Wanted: a propeller that turns anticlockwise seen from above and gives 15 N in bursts at 30,000 rpm from a motor with 0.22 N m. It sits on a flat 11 mm seat round a 5 mm shaft that ends 14.2 mm above that seat, under an M5 lock nut 6.8 mm high with an 11.8 mm flange; the next rotor's axis is 135 mm away, and a deck edge at blade height lies 67.9 mm from the axis. Renters break them often, so 4,000 a year is the least, and our moulder fills no long wall thinner than 1.0 mm.

Frequent breakage calls for a cheap, tough part: polycarbonate, injection moulded in one piece.

Three blades reach 64.7 mm from the axis. That leaves 5.6 mm to an equal neighbouring disc and 3.2 mm to the deck. Blade angle falls from 29 degrees near the hub to 13 at the tip, since the tip moves faster.

Thickness falls from 2.4 mm at 9 mm radius to 1.2 mm at the tip. The outer blade stays that thick so that it fills, and only the last fifth of the chord tapers, to a 0.4 mm edge where the mould parts. This costs some drag. A 1 g blade centred 32 mm out pulls about 320 N on 24 mm2 of root, or 13 MPa, and thrust bends the blade with some 20 MPa more, against a yield near 60. The roots swell where they run into the hub.

The hub is 11.6 mm across and 6.2 mm high, which leaves the shaft 1.2 mm proud of the nut. Its bore is 5.1 mm, and both are drafted.

CAD program (CadQuery, mm):

```python
"""Propeller CCW."""

import math
import cadquery as cq

DRAFT = 0.6
HUB_D, HUB_H, HUB_HOLE, BLADES, CAMBER = 11.6, 6.2, 5.1, 3, 0.045
TRAILING_EDGE = 0.4
AEROFOIL = [(0, 0.85), (0.1, 0.95), (0.3, 1), (0.6, 1), (0.8, 0.97), (0.88, 0.85), (0.94, 0.52), (1, 0)]  # share of the chord, and how full the section is there
BLADE = [  # radius, leading edge (ahead, up), trailing edge (ahead, up), thickness
    (9, (4.6, 5.9), (-4.9, 0.7), 2.4),
    (13, (6, 6.4), (-6.2, 0.4), 1.9),
    (19, (7, 6.6), (-6.8, 0.3), 1.55),
    (27, (7.1, 6.3), (-6.4, 0.6), 1.4),
    (37, (6.2, 5.6), (-5.7, 1.3), 1.3),
    (48, (4.7, 4.5), (-5.2, 1.7), 1.25),
    (57, (3.2, 3.8), (-5.1, 1.8), 1.2),
    (62, (1.8, 3.4), (-5.2, 1.8), 1.2),
    (64.5, (-1, 2.8), (-5.2, 1.8), 1.2),
]
BLADE_ROOT = [(3, (4.6, 3.9), (-4.6, 1.7), 3.2), (5.8, (4.1, 4.7), (-4.2, 1.1), 2.8), (7.2, (4.1, 5.3), (-4.3, 0.9), 2.6), BLADE[0]]
ROOT_BLEND = {3: (0.9, 0), 5.8: (0.5, 1), 7.2: (0.1, 0.5)}  # radius: how far each face swells toward the hub, and how closely the section wraps round it
SIDES = (1, -1)


def core_pin(d, length):
    """A drafted hole that widens upward from d."""
    return cq.Solid.makeCone(d / 2, d / 2 + length * math.tan(math.radians(DRAFT)), length)


def camber_point(row, share, lift=0):
    """A point of a blade section: share of the chord from the leading edge, lift square to the mean line."""
    radius, lead, trail, _ = row
    chord = cq.Vector(0, trail[0] - lead[0], trail[1] - lead[1])
    bow = cq.Vector(0, 0, 4 * CAMBER * math.dist(lead, trail))
    square_to_line = (chord + bow * (1 - 2 * share)).cross(cq.Vector(1, 0, 0)).normalized()
    point = cq.Vector(0, *lead) + chord * share + bow * (share * (1 - share)) + square_to_line * lift
    wrap = ROOT_BLEND.get(radius, (0, 0))[1]
    return cq.Vector(math.sqrt(radius ** 2 - wrap * point.y ** 2), point.y, point.z)


def blade_section(row):
    """A cambered aerofoil with a round nose and a tapered tail, at which the mould parts."""
    shares = [share for share, _ in AEROFOIL]
    halves = [(TRAILING_EDGE + (row[3] - TRAILING_EDGE) * full) / 2 + ROOT_BLEND.get(row[0], (0, 0))[0] for _, full in AEROFOIL]
    nose, tail = (halves[end] / math.dist(*row[1:3]) for end in (0, -1))
    back, face = ([camber_point(row, nose + share * (1 - nose - tail), side * half) for share, half in zip(shares, halves)] for side in SIDES)
    return cq.Wire.assembleEdges([
        cq.Edge.makeSpline(back, parameters=shares),
        cq.Edge.makeThreePointArc(back[-1], camber_point(row, 1), face[-1]),
        cq.Edge.makeSpline(face, parameters=shares),
        cq.Edge.makeThreePointArc(face[0], camber_point(row, 0), back[0]),
    ])


def make_propeller_ccw():
    propeller = cq.Workplane("XY").circle(HUB_D / 2).extrude(HUB_H, taper=DRAFT)
    for rows in (BLADE_ROOT, BLADE):
        blade = cq.Solid.makeLoft([blade_section(row) for row in rows])
        propeller = propeller.union(
            cq.Workplane("XY").polarArray(0, 0, 360, BLADES).eachpoint(lambda loc: blade.moved(loc))
        )
    return propeller.cut(cq.Workplane(obj=core_pin(HUB_HOLE, HUB_H)))


result = make_propeller_ccw()
```
